At the front end of a drone's boom, this piece carries a downward-looking landing camera and a rangefinder and shields both from rain. The boom is a level tube 18 mm in diameter with an upright 3.4 mm cross hole 10 mm from its end. With the boom's end as datum, the camera's centre belongs 14 mm ahead of it and the rangefinder's 28 mm behind it, both below the boom's level; they are 40 and 42 mm long, 44 mm wide, weigh 140 and 90 g, and each has two M3 threads in its top, 36 mm apart across the boom. A 4 g landing pulls with about 9 N, the sensors must stay square to the boom, and 60 are needed a year.

The bracket is a roof, a web and a sleeve in one, lightly loaded, so I print it in PA12.

The roof is 130 × 56 mm and 3 mm thick. It overhangs the sensors by 6 mm at the sides and at least 17 mm fore and aft, which keeps off rain that falls plumb. It doesn't keep off slanting rain: when the drone flies as fast as the drops fall, they come in at 45° and wet the camera's front from 17 mm below the roof down. Both sensors must therefore be sealed types, with sealed cable entries. Four 3.4 mm holes take the sensors' screws from above. They lie 18 mm off the centre line and the sleeve's radius is 11.5 mm, so a driver passes beside it.

The sleeve holds 30 mm of boom in an 18.3 mm bore with a closed end, and is glued. A round column crosses it at the boom's hole. A long tapping screw goes down through both walls of the tube into the column, which sets the roof level.

A 4 mm web joins sleeve and roof. The boom's axis is 48 mm above the sensors' seats.

CAD program (CadQuery, mm):

```python
"""Camera bracket. A visor over the camera and the rangefinder, hung from the boom's end.

The origin is the centre of the roof's underside, 14 mm behind the boom's end and 48 mm below its axis; -x points ahead, z up.
BOOM_FROM, BOOM_Z, VISOR_X, VISOR_Z, CAMERA_X and RANGER_X are places on the whole drone."""

import cadquery as cq

CLEAR = {3: 3.4, 4: 4.5}
TEE_D = 24
PRINTED_BORE = 18.3
BOOM_Z = 370
BOOM_FROM = -204
BOOM_L = 190
BOOM_PIN = 20
BOOM_HEAD = 14.5
VISOR, VISOR_X, VISOR_Z = (130, 56, 3), -380, 322
CAMERA_X, RANGER_X, SENSOR_PITCH = -408, -366, 36
BOOM_HOLES = (BOOM_PIN, BOOM_L - 10)

axis, end = BOOM_Z - VISOR_Z, BOOM_FROM - BOOM_L - VISOR_X
visor = (
    cq.Workplane("XY")
    .box(*VISOR, centered=(True, True, False))
    .edges("|Z")
    .fillet(18)
    .faces(">Z")
    .workplane(origin=(0, 0, 0))
    .pushPoints([(x - VISOR_X, y) for x in (CAMERA_X, RANGER_X) for y in (-SENSOR_PITCH / 2, SENSOR_PITCH / 2)])
    .hole(CLEAR[3])
)
web = (
    cq.Workplane("XZ")
    .polyline([(end - 25, 1), (end + 55, 1), (end + 28, axis), (end - 1, axis)])
    .close()
    .extrude(2, both=True)
)
tee = cq.Workplane("YZ", origin=(end - 2, 0, axis)).circle(TEE_D / 2 - 0.5).extrude(32)
bore = cq.Workplane("YZ", origin=(end, 0, axis)).circle(PRINTED_BORE / 2).extrude(60)

bolt = cq.Workplane("XY", origin=(BOOM_FROM - BOOM_HOLES[1] - VISOR_X, 0, axis + BOOM_HEAD))
post = bolt.circle(4).extrude(-(axis + BOOM_HEAD - 1))
pilot = bolt.circle(1.15).extrude(-34)
clearance = bolt.circle(CLEAR[3] / 2).extrude(-BOOM_HEAD)

result = visor.union(web).union(tee).union(post).cut(pilot).cut(clearance).cut(bore)
```
